- We need 5 million a year of a screw cap that presses a sealing disc onto the rim of a glass sample vial.
- Datum: the vial's rim. Neck wall 19.51 mm, thread crest 21.64 mm, each within 0.25. The glass thread's top is 1.1 mm below the rim; it makes one full turn and fades out at both ends. The shoulder starts 9.4 mm below the rim and falls outward at 25 degrees. The cap must never land on it.
- Cap thread: root 22.20 mm, crest 20.07 mm, one right-hand start, pitch 3.175 mm, rounded, 24 degree flanks.
- Sealing disc: 20.5 mm across within 0.2, 1.05 mm thick, squeezed to 0.75 mm when tight. It must stay in when the cap is lifted off.
- Closing torque up to 1.6 N m, which puts 290 N on the disc. Opened by fingers at up to 0.7 N m.
- Room: under 27.5 mm across, at most 2.4 mm above the rim.
- Kept at -20 to 60 °C; users write a number on top.

Polypropylene, injection moulded, suits this quantity; how well it keeps its grip at 60 °C is to be tested. Stripping the core off the thread would stretch the crests by 11%, so the core unscrews, and the ridge runs on into a ledge to let it out.

The disc sits in a 20.05 mm well, 0.45 mm tight, behind a 19.9 mm bead. The well is no wider than the 20.07 mm crests, so the core's nose can pass them. A 30 degree ramp lets it leave the bead at 0.8% stretch.

Inside depth is 9.25 mm. With the disc squeezed, the mouth hangs 8.5 mm below the rim and clears the sloping shoulder by 1.6 mm. The 1.55 mm roof brings the top 2.3 mm above the rim. At 290 N the skirt, 1.17 mm at its thinnest, carries 3.4 MPa in direct tension, with bending on top.

Outside, 72 ribs about 0.3 mm high give grip and run along the pull, with 0.6 degrees of draft. A panel 20 mm across, sunk 0.1 mm, takes the number.

The part in build123d (millimetres):

```python
"""Cap."""

import math
from build123d import *

VIAL_H = 58.5
PITCH = 3.175
NECK_T = 21.64
NECK_E = 19.51
NECK_S = 1.1
CREST_R, ROOT_R, FLANK = 0.64, 0.4, 24
THREAD_TURNS = 1  # at full depth; it tapers out beyond both ends
THREAD_START = -45  # degrees from +x
THREAD_FOOT, THREAD_SINK = 0.3, 0.03  # how far the ridge's section, and its root radii, reach into the wall
RUNOUT_ANGLE = 62
CAP_D = 25.3
CAP_H, CAP_DEPTH = 10.8, 9.25
CAP_T, CAP_E = 22.2, 20.07  # root and crest of its thread, which has the neck's round profile
CAP_THREAD_Z, CAP_RUNOUT_R = 1.7, 2  # the ridge begins behind a plain entry
CAP_THREAD_TURNS = 2.25  # it runs on into the ledge, so that the core can unscrew
MOUTH_R, EDGE_R = 0.6, 0.4
DRAFT = 0.6
BAND_H = 1.2  # plain band at the mouth
RIBS, RIB_R, RIB_H = 72, 0.4, 0.3  # grip
ROOF_CHAMFER = 1
PANEL_D, PANEL_DEPTH = 20, 0.1  # sunk panel to write on
LEDGE_Z = 7.35  # above the thread; it slopes like a flank and leads the liner in
WELL_D, WELL_R = 20.05, 0.3  # the liner's seat, no wider than the crests that the core's nose must pass
BEAD_D, BEAD_R, BEAD_RAMP = 19.9, 0.2, 30  # keeps the liner in; the core leaves over its ramp at 0.8 % stretch
BACKING_T = 1
FOIL_T = 0.05
SQUEEZE = 0.3  # of the foam when the cap is tight
BACKING_Z = CAP_DEPTH - BACKING_T
FOIL_Z = BACKING_Z - FOIL_T
TIGHT_Z = VIAL_H - FOIL_Z - SQUEEZE  # the cap's mouth on the closed vial


def tan(degrees):
    return math.tan(math.radians(degrees))


def section(corners):
    """A half section in the XZ plane, from corners (r, z) or (r, z, radius)."""
    with BuildSketch(Plane.XZ) as sketch:
        Polygon(*[corner[:2] for corner in corners], align=None)
        for r, z, radius in (corner for corner in corners if len(corner) == 3):
            fillet(sketch.vertices().sort_by_distance((r, z, 0))[0], radius)
    return sketch.sketch


def half_width(depth):
    """Of a thread's ridge between its straight flanks, so far under its crest."""
    return (depth - CREST_R + CREST_R / math.sin(math.radians(FLANK))) * tan(FLANK)


def thread(wall, crest, turns, runout_r, both_ends):
    """A round right-hand ridge between two radii that rises from +x at z = 0; its start, or both ends, curve into the wall."""
    out = math.copysign(1, crest - wall)
    apex = crest + out * half_width(0) / tan(FLANK)
    foot, root = wall - out * THREAD_FOOT, wall - out * THREAD_SINK
    half = half_width(abs(crest - root))
    flank = [(foot, half + ROOT_R), (root, half + ROOT_R), (root, half, ROOT_R)]
    tooth = section([(r, -z, *radius) for r, z, *radius in flank] + [(apex, 0, CREST_R)] + flank[::-1]).face()
    count = math.ceil(turns)  # in lengths of one turn at most
    length = sweep(tooth, Edge.make_helix(PITCH, PITCH * turns / count, wall), is_frenet=True)
    places = [Location((0, 0, PITCH * turns * k / count), (0, 0, 360 * turns * k / count)) for k in range(count + 1)]
    ridge = [place * length for place in places[:-1]]
    for end, way in [(places[0], -1), (places[-1], 1)] if both_ends else [(places[0], -1)]:
        pivot = Axis((wall - out * runout_r, 0, 0), (0, 0, way * out))
        ridge.append(end * revolve(tooth, pivot, RUNOUT_ANGLE))
    return ridge


NECK_THREAD_Z = VIAL_H - NECK_S - half_width((NECK_T - NECK_E) / 2) - THREAD_TURNS * PITCH
BEARING_Z = NECK_THREAD_Z - TIGHT_Z - 2 * half_width((NECK_T - CAP_E) / 4)
CAP_THREAD_START = THREAD_START + 360 * (CAP_THREAD_Z - BEARING_Z) / PITCH


def cap_shell():
    """The cap with its thread plain at the root; mouth on z = 0, roof upward."""
    rim, taper = CAP_D / 2, tan(DRAFT)
    band = rim - BAND_H * taper
    skirt = band - RIB_H
    eaves_z = CAP_H - ROOF_CHAMFER
    eaves = skirt - (eaves_z - BAND_H) * taper
    wall = section([
        (0, CAP_H - PANEL_DEPTH),
        (PANEL_D / 2 - PANEL_DEPTH, CAP_H - PANEL_DEPTH),
        (PANEL_D / 2, CAP_H),
        (eaves - ROOF_CHAMFER, CAP_H, EDGE_R),
        (eaves, eaves_z),
        (skirt, BAND_H),
        (band, BAND_H),
        (rim, 0),
        (CAP_T / 2, 0, MOUTH_R),
        (CAP_T / 2, LEDGE_Z, EDGE_R),
        (BEAD_D / 2, LEDGE_Z + (CAP_T - BEAD_D) / 2 * tan(FLANK), BEAD_R),
        (BEAD_D / 2, FOIL_Z - (WELL_D - BEAD_D) / 2 / tan(BEAD_RAMP), BEAD_R),
        (WELL_D / 2, FOIL_Z),
        (WELL_D / 2, CAP_DEPTH, WELL_R),
        (0, CAP_DEPTH),
    ])
    rib_h = eaves_z - BAND_H - RIB_R
    with BuildPart() as rib:
        with Locations((0, 0, BAND_H)):
            Cone(RIB_R, RIB_R - rib_h * taper, rib_h, align=(Align.CENTER, Align.CENTER, Align.MIN))
        fillet(rib.edges().sort_by(Axis.Z)[-1], RIB_R / 2)
    with BuildPart() as shell:
        revolve(wall, Axis.Z)
        with PolarLocations(band - RIB_R - taper, RIBS):
            add(rib.part)
    return shell.part


shell = cap_shell()
ridge = thread(CAP_T / 2, CAP_E / 2, CAP_THREAD_TURNS, CAP_RUNOUT_R, both_ends=False)
with BuildPart() as cap:
    add(shell)
    with Locations(Location((0, 0, CAP_THREAD_Z), (0, 0, CAP_THREAD_START))):
        add(ridge)

result = cap.part
```
